- Rolls a valve carriage along its track in vacuum. The same wheel also guides it sideways.
- Datum: wheel axis and inner side face.
- Bore side: dry bush 12 × 14 × 15 mm, pressed in. A PEEK washer, 20 mm across, runs on each side.
- Track: a channel 28.8 mm wide, flared at its upper end. As side guide, the axis is 15 mm from the rail.
- Loaded place: a hardened flat shoe whose flat begins 1.8 mm from the inner side face.
- Load: 5.8 kN when the valve is shut, little while rolling.
- No oil; baked at 150 °C.
- Eight in each valve, so 480 a year.

A larger radius lowers the contact pressure, so the wheel nearly fills its channel: 28 mm in 28.8. The 0.8 left lets it touch one face at a time and roll instead of skidding. As side guide it has 1 mm to the rail.

The width is 15 mm, to match the bush. Chamfers of 1.5 mm on both rims leave a 12 mm tread, of which 11.7 bears on the shoe. The pressure is 0.418 × √(5,800 × 196,000 / (11.7 × 14)) = 1,100 MPa. That calls for hardened 17-4PH, which also resists rust without a coating that could shed into the vacuum.

It is a plain ring with 7 mm of wall round the bush, turned from bar, hardened, then ground.

The model, in OpenSCAD:

```openscad
// Wheel.

$fn = 96;

LEAD = 1.5;
BUSH_OD = 14;
WHEEL_D = 28;
WHEEL_T = 15;

eps = 0.01;

// A disc about the z axis with both rims chamfered.
module chamfered_disc(d, height, chamfer) {
    cylinder(h = chamfer, r1 = d / 2 - chamfer, r2 = d / 2);
    translate([0, 0, chamfer])
        cylinder(h = height - 2 * chamfer, d = d);
    translate([0, 0, height - chamfer])
        cylinder(h = chamfer, r1 = d / 2, r2 = d / 2 - chamfer);
}

difference() {
    chamfered_disc(WHEEL_D, WHEEL_T, LEAD);
    translate([0, 0, -eps])
        cylinder(h = WHEEL_T + 2 * eps, d = BUSH_OD);
}
```
